Tools bolt to this plate, and a linear motor's rod pushes it with 255 N either way, 1.7 kN forward in a runaway. x from the tool face rearward, y from the middle, z from the slide's top.

- Tools, 2 kg: M6 at y ±24, z -6, -54, 9 mm sleeves; M4 at y ±15, z -30, -45, -60, 7 mm sleeves; M3 at y ±20.5, z -24.5, -65.5.
- Slide body at x 15: M5 threads at (y, z) ±13, -4.5; ±24, -15.5; ±24, -36; 3 mm pins at ±18.5, -5.
- Rod joint at z -51: two 20 mm rings between x 4.4 and 12.8, floating 0.5 mm; M22 x 1 disc in front, clamping with 1.1 kN; 10 mm neck behind.
- Buffers 14 x 6, 5 mm stems, at y ±10, z -32.5, ending at x 17.5.
- Accessories: M4, pitch 10, on the edges.
- Host plate at z -80.
- 300 yearly.

Nearly every feature is a hole at a given place, so the plate is milled from 6061-T6, 59 x 69.5 x 15. It ends 10 mm above the host plate.

The rod joint sets the thickness. Its pocket is threaded M22 x 1 at the mouth and bored 21 mm down to x 12.8, which gives the rings their float. The floor left is 2.2 mm round a 12 mm hole. Under the disc's clamping force and the rod's pull it sees about (1,100 + 255) / (π × 21 × 2.2) = 9 MPa in shear.

The buffers sit in wells 18.5 mm across and 3.5 deep, so that 2.5 mm stands proud and the rubber can bulge. Small vents let air out of the stem holes.

Screw heads are sunk 5.2 mm to keep the tool face flat. The top pair lies so near the edge that its counterbores run out through it. One pin hole is round and the other long, which takes up error in the pins' spacing.

CAD program (FreeCAD, mm):

```python
"""Front plate."""

import FreeCAD as App
import Part
from FreeCAD import Vector

OVERTRAVEL = 0.5                # from each end of the stroke to its buffers
GRID = 48
AXIS_Z = 29                     # motor axis
SLIDE_TOP = 80
BASE_X = 18                     # front of the base
PITCH = {2.5: 0.45, 3: 0.5, 4: 0.7, 5: 0.8, 6: 1, 8: 1.25, 22: 1, 23: 1}
CLEARANCE = {2.5: 2.7, 3: 3.4, 4: 4.5, 5: 5.4, 6: 6.3}
RUN_OUT = 2.5                   # pitches of core hole under a blind thread
LEAD_IN = 0.3
BIG_SEAT = (9, 2.1)             # H7 seat for the 9 x 4 centring sleeve
SMALL_SEAT = (7, 1.6)           # H7 seat for the 7 x 3 centring sleeve
SPARE_PITCH, SPARE_DEPTH = 10, 6  # M4 threads for the magnetic spring and the tape sensor
FRONT_BUFFER = (14, 6)
STEM_D = 5
STEM_L = 5
SLIDE_W = 59
FRONT_T = 15
FRONT_H = 69.5
END_SCREWS = [(s * y, z) for y, z in ((13, -4.5), (24, -15.5), (24, -36)) for s in (1, -1)]
END_CBORE = (9, 5.2)
FRONT_DOWELS = [(s * 18.5, -5) for s in (1, -1)]
DOWEL_D = 3
DOWEL_FREE = DOWEL_D + 0.03
DOWEL_SEAT, DOWEL_SLOT_L, DOWEL_SLOT_DEPTH = 5.5, 3.6, 4.5
PLATE_DROP, PLATE_CORNER = 0.5, 2
ROD_Z = AXIS_Z - SLIDE_TOP
TOOL_M6 = [(s * GRID / 2, -30 + i * GRID / 2) for i in (1, -1) for s in (1, -1)]
TOOL_MID_Z, SMALL_GRID, M3_GRID = -45, 30, 41
TOOL_M4 = [(s * SMALL_GRID / 2, TOOL_MID_Z + i * SMALL_GRID / 2) for i in (1, 0, -1) for s in (1, -1)]
TOOL_M3 = [(s * M3_GRID / 2, TOOL_MID_Z + i * M3_GRID / 2) for i in (1, -1) for s in (1, -1)]
TOOL_M4_DEPTH, TOOL_M3_DEPTH = 8, 6
EDGE_HOLE_X = 10
EDGE_HOLE_Z = [-21 - SPARE_PITCH * k for k in range(3)]
FRONT_BUFFERS, VENT_D = [(s * 10, -32.5) for s in (1, -1)], 1.5
FRONT_BUFFER_X = BASE_X - OVERTRAVEL - FRONT_BUFFER[1]
BUFFER_WELL = (18.5, FRONT_T - FRONT_BUFFER_X)  # room to bulge
DISC_D = 22
DISC_T = 4
DISC_X = 0.4                    # under the tool face at every tolerance
DISC_THREAD, BOLT_WAY = 6, 12
RING_T = 3
RING_GAP = 2.4
JOINT_X = DISC_X + DISC_T + RING_T + RING_GAP / 2
POCKET_DEPTH = JOINT_X + RING_GAP / 2 + RING_T
UP = Vector(0, 0, 1)
FRONT = Vector(-1, 0, 0)
REAR = Vector(1, 0, 0)
NEAR = Vector(0, -1, 0)
FAR = Vector(0, 1, 0)


def on_end(x, points):
    return [Vector(x, y, z) for y, z in points]


def on_level(z, points):
    return [Vector(x, y, z) for x, y in points]


def hole(body, normal, points, d, depth, lead_in=0):
    """Holes from points on a face that looks along normal."""
    body = body.cut([Part.makeCylinder(d / 2, depth, p - normal * depth, normal) for p in points])
    if lead_in:
        body = body.cut([Part.makeCone(d / 2, d / 2 + lead_in, lead_in, p - normal * lead_in, normal)
                         for p in points])
    return body


def core(size):
    return round(size - PITCH[size], 1)


def drilled_depth(size, depth):
    return round(depth + RUN_OUT * PITCH[size], 1)


def tapped(body, normal, points, size, depth):
    body = hole(body, normal, points, size, depth)
    return hole(body, normal, points, core(size), drilled_depth(size, depth))


def both_sides(half):
    """An outline from its +y half."""
    return [*half, *[(-y, z) for y, z in reversed(half)]]


def plate_top():
    return [(SLIDE_W / 2 - PLATE_CORNER, -PLATE_DROP), (SLIDE_W / 2, -PLATE_DROP - PLATE_CORNER)]


def front_outline():
    bottom = -PLATE_DROP - FRONT_H
    return both_sides([*plate_top(), (SLIDE_W / 2, bottom + PLATE_CORNER), (SLIDE_W / 2 - PLATE_CORNER, bottom)])


def slot(a, b, d, way):
    """A slot of width d between the centres a and b, extruded by way."""
    along = (b - a).normalize() * (d / 2)
    across = Vector(0, -along.z, along.y)
    wire = Part.Wire([
        Part.LineSegment(a - across, b - across).toShape(),
        Part.Arc(b - across, b + along, b + across).toShape(),
        Part.LineSegment(b + across, a + across).toShape(),
        Part.Arc(a + across, a - along, a - across).toShape(),
    ])
    return Part.Face(wire).extrude(way)


def head_slots(screws):
    """Counterbores that run out to the plate's edge."""
    d, depth = END_CBORE
    return [slot(p, p + UP * d, d, REAR * depth) for p in on_end(0, screws)]


def dowel_slot(x, place):
    """A plate's second dowel hole is long, and takes up the error in their distance."""
    centre = Vector(x, *place)
    reach = FAR * ((DOWEL_SLOT_L - DOWEL_FREE) / 2)
    return slot(centre - reach, centre + reach, DOWEL_FREE, FRONT * DOWEL_SLOT_DEPTH)


corners = on_end(0, front_outline())
plate = Part.Face(Part.makePolygon(corners + corners[:1])).extrude(REAR * FRONT_T)
plate = hole(plate, FRONT, on_end(0, END_SCREWS), CLEARANCE[5], FRONT_T)
plate = hole(plate, FRONT, on_end(0, END_SCREWS[2:]), *END_CBORE)
plate = plate.cut(head_slots(END_SCREWS[:2]))

# tool face: 4 x M6 on 48 x 48, 6 x M4 in rows 30 apart, 4 x M3
plate = hole(plate, FRONT, on_end(0, TOOL_M6), 6, FRONT_T)
plate = hole(plate, FRONT, on_end(0, TOOL_M6), *BIG_SEAT)
plate = tapped(plate, FRONT, on_end(0, TOOL_M4), 4, TOOL_M4_DEPTH)
plate = hole(plate, FRONT, on_end(0, TOOL_M4), *SMALL_SEAT)
plate = tapped(plate, FRONT, on_end(0, TOOL_M3), 3, TOOL_M3_DEPTH)

# pocket of the rod fixing, M22 x 1
rod = on_end(0, [(0, ROD_Z)])
plate = hole(plate, FRONT, rod, DISC_D, DISC_THREAD, LEAD_IN)
plate = hole(plate, FRONT, rod, core(DISC_D), POCKET_DEPTH)
plate = hole(plate, FRONT, rod, BOLT_WAY, FRONT_T)

buffers = on_end(FRONT_T, FRONT_BUFFERS)
plate = hole(plate, REAR, buffers, *BUFFER_WELL)
plate = hole(plate, REAR, buffers, STEM_D, BUFFER_WELL[1] + STEM_L)
plate = hole(plate, REAR, buffers, VENT_D, FRONT_T)

plate = hole(plate, REAR, on_end(FRONT_T, FRONT_DOWELS), DOWEL_FREE, DOWEL_SEAT, LEAD_IN)
plate = plate.cut(dowel_slot(FRONT_T, FRONT_DOWELS[1]))

# accessory threads on three edges
for side, normal in ((1, FAR), (-1, NEAR)):
    places = [Vector(EDGE_HOLE_X, side * SLIDE_W / 2, z) for z in EDGE_HOLE_Z]
    plate = tapped(plate, normal, places, 4, SPARE_DEPTH)
places = on_level(-PLATE_DROP, [(EDGE_HOLE_X, s * SPARE_PITCH / 2) for s in (1, -1)])
plate = tapped(plate, UP, places, 4, SPARE_DEPTH)

result = plate.removeSplitter()
Part.show(result)
```
